On an ankle exerciser, a 40 mm webbing strap draws the calf into its cradle, and at worst the shin pushes against it with 146 N. This part spreads that load. The strap crosses the shin in an arch whose underside has a radius of about 66 mm, between foam-lined walls 117 mm apart. A cloth band sewn on the outside will hold the part to the strap, and 15 mm tape will bind its edge. It lies on skin for half an hour, and must bend to legs of different sizes. The product takes 3,000 a year.

Over the pad's span of 107 mm across the leg, webbing alone would press with about 146 / (40 × 107) = 34 kPa. A soft pad spreads that only by about its own thickness beyond each edge of the strap, so with 5 mm some 50 mm along the leg carry the load: 146 / (50 × 107) = 27 kPa, a fifth less. The rest of the 80 mm width takes little load; it gives room to sew the cloth band down beside the strap, and keeps the bound edge out from under it.

I use 5 mm neoprene faced with nylon cloth on both sides: it gives under the strap's edges, bends to the shin, and its facing holds stitches. It is cut flat with a steel-rule die and takes its curve only when the strap is drawn tight, so no forming is needed.

Its length of 121 mm covers 38° of the arch to each side and runs on straight for 18 mm, which brings the ends close to the cradle's walls without jamming between wall and leg. The corners have a 17 mm radius, so the binding tape goes round them without pleats and no point digs into the skin.

CAD program (FreeCAD, mm):

```python
"""Calf pad."""

import math
import FreeCAD as App
import Part
from FreeCAD import Vector

STRAP_T = 1.5
STRAP_GAP = 0.15
STRAP_PAD_T, STRAP_PAD_END, STRAP_PAD_R = 5, 18, 17
KEEPER_T = 1
STRAPS = {
    "calf": dict(arch=(45, 70), pad=(38, -10, 80)),
}


def polar(radius, angle, centre=(0, 0)):
    return centre[0] + radius * math.cos(math.radians(angle)), centre[1] + radius * math.sin(math.radians(angle))


def arch_of(name):
    apex, radius = STRAPS[name]["arch"]
    return (0, apex - radius), radius


def inner_arch(name):
    """Radius of the strap's inner run, which leaves room for the pad's keeper under the outer one."""
    return arch_of(name)[1] - STRAP_T - KEEPER_T - 2 * STRAP_GAP


name = "calf"
wider = 0
thicker = 0

centre, (spread, _, width) = arch_of(name)[0], STRAPS[name]["pad"]
middle, thickness = inner_arch(name) - (STRAP_T + STRAP_PAD_T) / 2, STRAP_PAD_T + 2 * thicker
bottom = -(width / 2 + wider)

# An arc with a straight, tangent end on each side, along both faces of the pad
runs, ends = [], []
for radius in (middle - thickness / 2, middle + thickness / 2):
    x, y = polar(radius, 90 - spread, centre)
    end_x, end_y = polar(STRAP_PAD_END + wider, -spread, (x, y))
    left_end, left = Vector(-end_x, end_y, bottom), Vector(-x, y, bottom)
    right, right_end = Vector(x, y, bottom), Vector(end_x, end_y, bottom)
    top = Vector(centre[0], centre[1] + radius, bottom)
    runs.append([
        Part.LineSegment(left_end, left).toShape(),
        Part.Arc(left, top, right).toShape(),
        Part.LineSegment(right, right_end).toShape(),
    ])
    ends.append((left_end, right_end))
inner, outer = runs
left_side, right_side = [Part.LineSegment(a, b).toShape() for a, b in zip(*ends)]

profile = Part.Face(Part.Wire(inner + [right_side] + outer[::-1] + [left_side]))
pad = profile.extrude(Vector(0, 0, width + 2 * wider))
corners = [e for e in pad.Edges if isinstance(e.Curve, Part.Line) and abs(e.Length - thickness) < 0.01]
result = pad.makeFillet(STRAP_PAD_R + wider, corners)

Part.show(result)
```
